The bay sits in a toy quadcopter's belly and carries battery, door, camera and flight board. Datum: body centre in the seam plane, z up, nose to −y; mm.

- Pack: 60 x 26 x 8, 18 g, in from the nose; up to 2 longer, 1 thicker; 100 of lead to stow.
- Lower shell: inner floor z −10.7; opening from the nose to y 22.4, 31.3 wide there and narrowing to 29.9 at the rear; screws 1.7 x 6 from below at (±19.2, ±9).
- Flight board: 1 thick, underside z −1, four grommets of 3 bore on a 29 square, screws 1.7 x 6 from above.
- Door: closes at y −37.4; hollow, for the pack's front end, which it stops at y −40.7; pin 1.5 x 16 at y −31, z −20.3; 10 wide knuckle; 8.2 wide catch, top z −2.2, 1 mm barb behind y −30.5.
- Camera: slides on from the rear; grooves, closed at y 21.15, for 0.8 thick rails, x ±3 to ±5.3, underside z −20.7; nub 3.6 wide at y 8.5, top z −18.2.
- Connector 6.6 x 3.8 x 16, underside at its mouth (10.9, −34.2, −8), rising 12° rearward; the upper shell keeps it down.
- Slide switch and camera socket: on the lower shell's floor at x 22.6 and −22.6, y 0, each 3.7 wide, top z −7.2; the wings keep them down, clear of the leads in the middle of their tops.
- 60,000 yearly.

One PP moulding joins all these neighbours, so their positions don't depend on a stack of pieces. A long slide cores the tunnel, and the walls taper with it.

- Ramped ribs lead the pack into a space 27 x 9 mm, which allows for swelling.
- The roof is raised near the nose, as a hood for the pack's lead.
- The connector drops into a sloping seat from above.
- A bridge just behind the mouth takes the door's catch. A ramp 1 mm long under its front edge leads the catch in.
- Wings rest on the lower shell by four bosses, and four posts carry the board's grommets.
- The camera rails are pointed at the rear, to find their grooves.
- Two slits free a strip of floor 3.9 mm wide and 21.5 mm long. Its tooth bites 0.75 mm behind the camera's nub, with a 60° face, so that a firm pull frees the camera. A pack swollen by half a millimetre or more blocks the strip and must come out first.

The part in build123d (millimetres):

```python
"""Battery bay."""

from math import cos, radians, sin, tan
from build123d import *

SEAM = 64  # from the ground under the standing aircraft to the seam
WALL = 0.8
DRAFT = 1
SLIDE_DRAFT = 0.55
SAUCER_R = 39.5
BOWL_DEPTH = 11.5
FLANGE_D = 4.8
PILOT_D = 1.4
BOSS_D = 3.4
CELL_WIRE = 1.5
CELL_L, CELL_W, CELL_T = 60, 26, 8
BAY_W, BAY_MOUTH, BAY_REAR, BAY_FLOOR, BAY_TOP, BAY_ROUND = 30.8, -37.3, 22.2, -18.5, -2.2, 1.5
BAY_ROOF = -7
HOOD_REAR = -19.5
GUIDE_L, GUIDE_W, GUIDE_X, GUIDE_RAMP = 28, 1.4, 10, 6  # ribs round the cell
CELL_PLAY = 0.5
CELL_SWELL = 1
BAY_SCREWS = [(sx * 19.2, sy * 9) for sx in (1, -1) for sy in (1, -1)]
WING_X, WING_Y, WING_RIB_H, BAY_BOSS_H = 21.8, 17, 2.4, 1.2
ROOF_WINDOW = (17, -7, 18)  # width, from y, to y
HINGE_Y = -31
HINGE_Z = -20.3
HINGE_D = 1.5
HINGE_L = 16
KNUCKLE_W = 10
KNUCKLE_R = 1.7
BROW_NOTCH = 9
CATCH_Y = -30.5
CATCH_GAP = 0.15
BRIDGE_SIZE = (2.6, 1.5)
BRIDGE_LEAD = (1, 0.6)  # length and rise of the ramp at the bridge's front, which takes the catch's tip as the door swings shut
BARB_L = 2.6
RAIL_Y, RAIL_IN, RAIL_OUT, RAIL_Z, RAIL_NOSE = (-3.5, 21), 3, 5.3, -20.7, (1.2, 2.5, 0.2)  # camera rails, and what their lead-in takes off in x, y and z
DETENT_Y, DETENT_W, DETENT_BITE, DETENT_ANGLE, DETENT_RAMP = (-1, 20.5), 3.9, 0.75, 60, 2.6  # a strip of the bay's floor springs over the camera's nub
PLUG_W, PLUG_T, PLUG_WALL, PLUG_PITCH = 6.6, 3.8, 0.7, 2.5  # JST RCY
RECEPTACLE_L = 16
DOCK_X = 10.9
DOCK_MOUTH = (-34.2, -8)
DOCK_TILT = 12
FLOOR_Z = WALL - BOWL_DEPTH
BOARD_T = 1
BOARD_Z = -1
BOARD_PITCH = 29
BOARD_HOLES = [(sx * BOARD_PITCH / 2, sy * BOARD_PITCH / 2) for sx in (1, -1) for sy in (1, -1)]
GROMMET_BORE = 3
GROMMET_SET = 0.7
LENS_HEIGHT = 30
CAMERA_LIFT = SEAM - LENS_HEIGHT
MOUNT_SCREW = (8.5, 10.2)
NUB_CROWN = 1.8
NUB_TOP = 15.8
BASE = (Align.CENTER, Align.CENTER, Align.MIN)


def slope(angle):
    return tan(radians(angle))


def post(d, z0, z1, draft=SLIDE_DRAFT):
    """A round post or hole, d across at z0, that narrows toward z1."""
    with BuildPart() as shape:
        with Locations(Plane((0, 0, z0), x_dir=(1, 0, 0), z_dir=(0, 0, z1 - z0))):
            if draft:
                Cone(d / 2, d / 2 - abs(z1 - z0) * slope(draft), abs(z1 - z0), align=BASE)
            else:
                Cylinder(d / 2, abs(z1 - z0), align=BASE)
    return shape.part


def block(xs, ys, z0, z1, draft=0):
    """A rib, pad or window that spans xs and ys at z0 and narrows toward z1."""
    with BuildPart() as shape:
        with BuildSketch(Plane.XY.offset(z0)):
            with Locations((sum(xs) / 2, sum(ys) / 2)):
                Rectangle(abs(xs[1] - xs[0]), abs(ys[1] - ys[0]))
        extrude(amount=abs(z1 - z0), dir=(0, 0, 1 if z1 > z0 else -1), taper=draft)
    return shape.part


def about(middle, size):
    return middle - size / 2, middle + size / 2


def dock_plane(lift=0):
    """The underside of the battery's socket; the origin lies at its mouth."""
    return Plane((DOCK_X, *DOCK_MOUTH), x_dir=(1, 0, 0), z_dir=(0, -slope(DOCK_TILT), 1)).offset(lift)


def bay_plan(grow=0, rear=BAY_REAR):
    """The bay seen from above: it narrows to the rear with its core."""
    front = BAY_MOUTH - 5
    half = [BAY_W / 2 + grow - (y - BAY_MOUTH) * slope(SLIDE_DRAFT) for y in (front, rear)]
    with BuildSketch() as plan:
        Polygon((-half[0], front), (half[0], front), (half[1], rear + grow), (-half[1], rear + grow), align=None)
    return plan.sketch


def floor_plane(lift=0):
    """The bay's floor rises to the rear with the draft of its core."""
    return Plane((0, BAY_MOUTH, BAY_FLOOR + lift), x_dir=(1, 0, 0), z_dir=(0, -slope(SLIDE_DRAFT), 1))


DOCK_Y = (DOCK_MOUTH[0] - PLUG_T * sin(radians(DOCK_TILT)) - 0.1, DOCK_MOUTH[0] + RECEPTACLE_L * cos(radians(DOCK_TILT)) + 0.1)
DOCK_W = PLUG_W + 0.25
DOCK_SILL = DOCK_MOUTH[0] + (BAY_ROOF + WALL - DOCK_MOUTH[1]) / slope(DOCK_TILT)  # where the socket's underside comes up through the roof


def tunnel(top, rear):
    with BuildPart() as room:
        for y in (BAY_MOUTH, rear):
            draft = (y - BAY_MOUTH) * slope(SLIDE_DRAFT)
            with BuildSketch(Plane.XZ.offset(-y)):
                with Locations((0, (top + BAY_FLOOR + WALL) / 2)):
                    RectangleRounded(BAY_W - 2 * (WALL + 0.1 + draft), top - BAY_FLOOR - WALL - 2 * draft, BAY_ROUND - WALL)
        loft(ruled=True)
    return room.part


def cell_guide(x, z, way):
    """A rib whose face lies at x, z and looks along way; its end is a ramp."""
    way, rear = Vector(way), BAY_REAR - WALL
    with BuildPart() as rib:
        with Locations(Plane((x, rear, z), x_dir=way, z_dir=(0, -1, 0))):
            add(block((-2, 0), about(0, GUIDE_W), 0, GUIDE_L, SLIDE_DRAFT))
        split(bisect_by=Plane((x, rear - GUIDE_L + GUIDE_RAMP + 1, z), z_dir=Vector(0, 1, 0) - way * GUIDE_RAMP))
    return rib.part


def catch_lead(length):
    """The way of the door's catch up to the bridge: it ends in a ramp under the bridge's front edge."""
    (long, rise), front, under = BRIDGE_LEAD, CATCH_Y - BRIDGE_SIZE[0], BAY_TOP + CATCH_GAP
    heights = (BAY_TOP - 2 * WALL, under + rise + 0.1)
    with BuildPart() as way:
        with Locations(Plane.XZ):
            add(block(about(0, BROW_NOTCH), heights, -BAY_MOUTH, -CATCH_Y, SLIDE_DRAFT))
        add(block(about(0, BROW_NOTCH), (BAY_MOUTH - length, BAY_MOUTH), *heights))
        split(bisect_by=Plane((0, front + long, under), z_dir=(0, -rise, -long)))
    return way.part


def bay_core(length=5):
    """The hood for the cell's leads, the tunnel less its guides, the ways of plug and catch, and the room in front of the mouth."""
    crown, window = BAY_FLOOR + WALL + CELL_T + CELL_L * slope(SLIDE_DRAFT), DOCK_MOUTH[1] + PLUG_T - PLUG_WALL + 0.15
    with BuildPart() as room:
        add(tunnel(BAY_TOP - WALL, HOOD_REAR - WALL))
        with Locations(Plane.XZ):
            add(block((DOCK_X - DOCK_W / 2 - WALL - 0.15, BAY_W), (BAY_ROOF - 2, 0), -HOOD_REAR, WALL + 0.1 - DOCK_Y[0], SLIDE_DRAFT), mode=Mode.SUBTRACT)
            add(block(about(DOCK_X, PLUG_W - 2 * PLUG_WALL + 0.3), (BAY_ROOF - 2, window), -BAY_MOUTH, -DOCK_Y[0] - 0.2, SLIDE_DRAFT))
            add(block(about(0, BROW_NOTCH), (BAY_TOP - 2 * WALL, BAY_TOP + CATCH_GAP + 0.05), -BAY_MOUTH, -CATCH_Y - BARB_L - 1, SLIDE_DRAFT))
        add(tunnel(BAY_ROOF - 0.1, BAY_REAR - WALL - 0.1))
        for s in (1, -1):
            add([cell_guide(s * (CELL_W / 2 + CELL_PLAY), crown - CELL_T / 2, (-s, 0, 0)), cell_guide(s * GUIDE_X, crown + CELL_SWELL, (0, 0, -1))], mode=Mode.SUBTRACT)
        add(block(about(0, BAY_W + 4), (BAY_MOUTH - length, BAY_MOUTH), BAY_FLOOR - 2, BAY_TOP + CATCH_GAP + 0.05))
        add(catch_lead(length))
    return room.part


def dock_pocket():
    """The battery's socket drops in from above, between end stops and onto two sloping ribs; its leads leave by a notch."""
    with BuildPart() as pocket:
        add(block(about(DOCK_X, DOCK_W + 0.1), (DOCK_Y[0] - 0.05, DOCK_Y[1] + 0.05), 0, BAY_ROOF - 1, SLIDE_DRAFT))
        with BuildPart(mode=Mode.SUBTRACT):
            add(block(about(DOCK_X, 2 * DOCK_W), (DOCK_SILL, 0), BAY_ROOF - 2, BAY_ROOF + WALL))
            for s in (1, -1):
                add(block(about(DOCK_X + s * PLUG_PITCH / 2, WALL), (DOCK_SILL, 0), BAY_ROOF, 0, SLIDE_DRAFT))
            split(bisect_by=dock_plane(), keep=Keep.BOTTOM)
        add(block(about(DOCK_X, PLUG_PITCH + CELL_WIRE + 0.6), about(DOCK_Y[1], 4 * WALL), 0, BAY_TOP - CELL_WIRE - 0.2, DRAFT))
    return pocket.part


def camera_rail(side):
    """Its rear end is pointed, to find the camera's groove."""
    (front, rear), (narrow, long, thin) = RAIL_Y, RAIL_NOSE
    with BuildPart() as rail:
        add(block((side * RAIL_IN, side * (RAIL_IN + WALL)), RAIL_Y, BAY_FLOOR + WALL, RAIL_Z))
        with BuildPart():
            add(block((side * RAIL_IN, side * RAIL_OUT), RAIL_Y, RAIL_Z + WALL, RAIL_Z))
            split(bisect_by=Plane((side * RAIL_OUT, rear - long, 0), z_dir=(-side * long, -narrow, 0)))
            split(bisect_by=Plane((0, rear - long, RAIL_Z + WALL), z_dir=(0, -thin, -long)))
        split(bisect_by=Plane((0, rear - long, RAIL_Z), z_dir=(0, -thin, long)))
        split(bisect_by=Plane((side * RAIL_IN, 0, BAY_FLOOR + WALL), z_dir=(side, 0, slope(SLIDE_DRAFT))))
    return rail.part


def detent():
    """The tooth behind the camera's nub: a ramp lets the nub in, and a steeper face lets it out at a firm pull."""
    tip, root = NUB_TOP - CAMERA_LIFT - DETENT_BITE, BAY_FLOOR + WALL
    y = MOUNT_SCREW[0] + NUB_CROWN / 2 + DETENT_BITE / slope(DETENT_ANGLE) + 0.1
    with BuildPart() as tooth:
        with BuildSketch(Plane.YZ):
            Polygon((y - (root - tip) / slope(DETENT_ANGLE), root), (y, tip), (y + 0.4, tip), (y + 0.4 + DETENT_RAMP, root), align=None)
        extrude(amount=DETENT_W / 2, both=True)
    return tooth.part


roof = BAY_ROOF + WALL
with BuildPart() as bay:
    extrude(Plane.XY.offset(BAY_ROOF) * bay_plan(), amount=BAY_ROOF - BAY_FLOOR + 1, dir=(0, 0, -1), taper=SLIDE_DRAFT)
    extrude(Plane.XY.offset(BAY_ROOF) * bay_plan(rear=HOOD_REAR), amount=BAY_TOP - BAY_ROOF, taper=SLIDE_DRAFT)
    split(bisect_by=floor_plane())
    split(bisect_by=Plane.XZ.offset(-BAY_MOUTH), keep=Keep.BOTTOM)
    fillet([e for e in bay.edges() if abs(e.center().X) > 1 and abs(e.tangent_at().Y) > 0.9 and abs(e.center().Z - BAY_ROOF) > 1], BAY_ROUND)
    # roof and wings, with posts for the flight board and bosses for the shell's screws
    with BuildSketch(Plane.XY.offset(BAY_ROOF)):
        add(bay_plan())
        split(bisect_by=Plane.XZ.offset(0.5 - HOOD_REAR), keep=Keep.BOTTOM)
        RectangleRounded(2 * WING_X, 2 * (BAY_SCREWS[0][1] + 2.6), 2.5)
        with Locations(*BOARD_HOLES):
            Circle(WING_Y - BOARD_PITCH / 2)
    extrude(amount=WALL)
    with Locations(*BAY_SCREWS):
        add(post(BOSS_D + 0.2, BAY_ROOF, FLOOR_Z))
        add(post(BOSS_D + 0.2, roof, roof + BAY_BOSS_H))
        add(post(PILOT_D, FLOOR_Z, roof + BAY_BOSS_H), mode=Mode.SUBTRACT)
    with Locations(*BOARD_HOLES):
        add(post(FLANGE_D - 0.4, roof, BOARD_Z - GROMMET_SET))
        add(post(GROMMET_BORE, BOARD_Z - GROMMET_SET, BOARD_Z + BOARD_T + GROMMET_SET))
        add(post(PILOT_D, BOARD_Z + BOARD_T + GROMMET_SET, roof), mode=Mode.SUBTRACT)
    for s in (1, -1):  # a rib backs each wing over the switch or the camera's socket
        add(block(about(s * (WING_X - 0.7), 1), about(0, 2 * BAY_SCREWS[0][1]), roof, roof + WING_RIB_H, DRAFT))
    add(block(about(DOCK_X - 0.1, DOCK_W + 2 * WALL - 0.1), (HOOD_REAR - WALL, DOCK_Y[1] + WALL + 0.05), roof, BAY_TOP - 0.4, SLIDE_DRAFT))
    # the brow fills the lower shell's rim above the door; behind its notch a bridge takes the door's catch
    with BuildSketch(Plane.XY.offset(BAY_TOP - BAY_ROUND)):
        Circle(SAUCER_R - 0.1)
        with Locations((0, BAY_MOUTH + 2)):
            Rectangle(BAY_W - 0.3, 5, align=(Align.CENTER, Align.MAX), mode=Mode.INTERSECT)
    extrude(amount=BAY_ROUND - BAY_TOP - 0.1)
    add(block(about(0, BROW_NOTCH + 3 * WALL), (CATCH_Y - BRIDGE_SIZE[0], CATCH_Y), BAY_TOP - WALL / 2, BAY_TOP + CATCH_GAP + BRIDGE_SIZE[1]))
    add([bay_core(), dock_pocket()], mode=Mode.SUBTRACT)
    add(block(about(0, BROW_NOTCH), (-SAUCER_R, CATCH_Y - BRIDGE_SIZE[0]), BAY_TOP - WALL, 0), mode=Mode.SUBTRACT)
    add(block(about(0, ROOF_WINDOW[0]), ROOF_WINDOW[1:], 0, BAY_ROOF - 1, DRAFT), mode=Mode.SUBTRACT)
    # lugs for the door's pin, and rails for the camera with two slits that free the detent's strip
    for s in (1, -1):
        add(block((s * (KNUCKLE_W / 2 + 0.2), s * HINGE_L / 2), about(HINGE_Y, 2 * KNUCKLE_R + 0.3), BAY_FLOOR + WALL / 2, HINGE_Z - KNUCKLE_R, SLIDE_DRAFT))
        add(camera_rail(s))
        add(block((s * DETENT_W / 2, s * (RAIL_IN + 0.01)), DETENT_Y, BAY_FLOOR, BAY_FLOOR + 2 * WALL, DRAFT), mode=Mode.SUBTRACT)
    add(detent())
    with Locations((0, HINGE_Y, HINGE_Z)):
        Cylinder(HINGE_D / 2, BAY_W, rotation=(0, 90, 0), mode=Mode.SUBTRACT)

result = bay.part
```
